Truck cranes set our 790 kg pad-mounted transformer in place by four bolts in its sides. Design the threaded boss that each bolt screws into.

The bosses sit on the outside of the 4 mm side walls, 660 above the pad and 60 and 690 behind the tank's front. A rib inside the tank backs the wall at each place. The wall holds oil and must not be pierced.

The bolt is stainless, M20 × 25 with a head 12.5 high. It stays in the boss with 5 mm of shank bare under the head for the lifting gear, and its tip must not touch the wall. Assume that two bosses take the whole weight, pulling straight up. The tank is 1,000 wide and the unit may be 1,200 over the bolts. The thread has to work after years in the rain. Make 4,000 a year.

The thread must stay usable outdoors, and paint would clog it. The boss is therefore 304, left bare, and turned from bar.

Its length follows from the bolt. Of the 25 shank, 5 stays bare and 20 is in the thread, one full diameter; 1 more keeps the tip off the wall. That makes 21. With the bolt's head, each side grows by 38.5, against 100 allowed.

The M20 thread runs right through, which is simple to tap, and the unpierced tank wall closes its inner end. That leaves a 20 mm spot of the steel wall without paint, where seeping rain would rust it, and a stainless bolt can gall in a stainless thread. Before the bolt goes in, the last 1 mm of the bore is therefore filled with waterproof, metal-free anti-seize grease, some 0.3 cm³, and the bolt's thread is coated with it. The bore must not be packed full, as the bolt would trap the grease and press it against the wall.

With two bosses lifting, each takes 790 × 9.81/2 = 3.9 kN, at most 26 from the wall. An outside diameter of 32 round a 20 bore has a modulus of 2,730 mm³, so the root sees 3,875 × 26/2,730 = 37 MPa. The outer edge has a 1 mm chamfer.

A 4 mm fillet weld all round, with 309L filler, holds the boss to the wall. Its throat of 2.8 has a modulus of π × 32²/4 × 2.8 = 2,250 mm³, so it sees 45 MPa in bending and 14 MPa in shear, 47 MPa together, against some 150 allowed.

The model, in CadQuery:

```python
"""Lifting boss. z = 0 is the outside of the tank's wall, and z points outward."""

import cadquery as cq

LIFT_BOSS_D = 32
LIFT_BOSS_L = 21  # the last 1, between the bolt's tip and the wall, is filled with grease
LIFT_THREAD = 20

outside = LIFT_BOSS_D
thread = LIFT_THREAD
length = LIFT_BOSS_L
out = LIFT_BOSS_L
edge = 1

result = (
    cq.Workplane("XY")
    .workplane(offset=out - length)
    .circle(outside / 2)
    .extrude(length)
    .faces(">Z")
    .edges()
    .chamfer(edge)
    .faces(">Z")
    .workplane()
    .hole(thread)
)
```
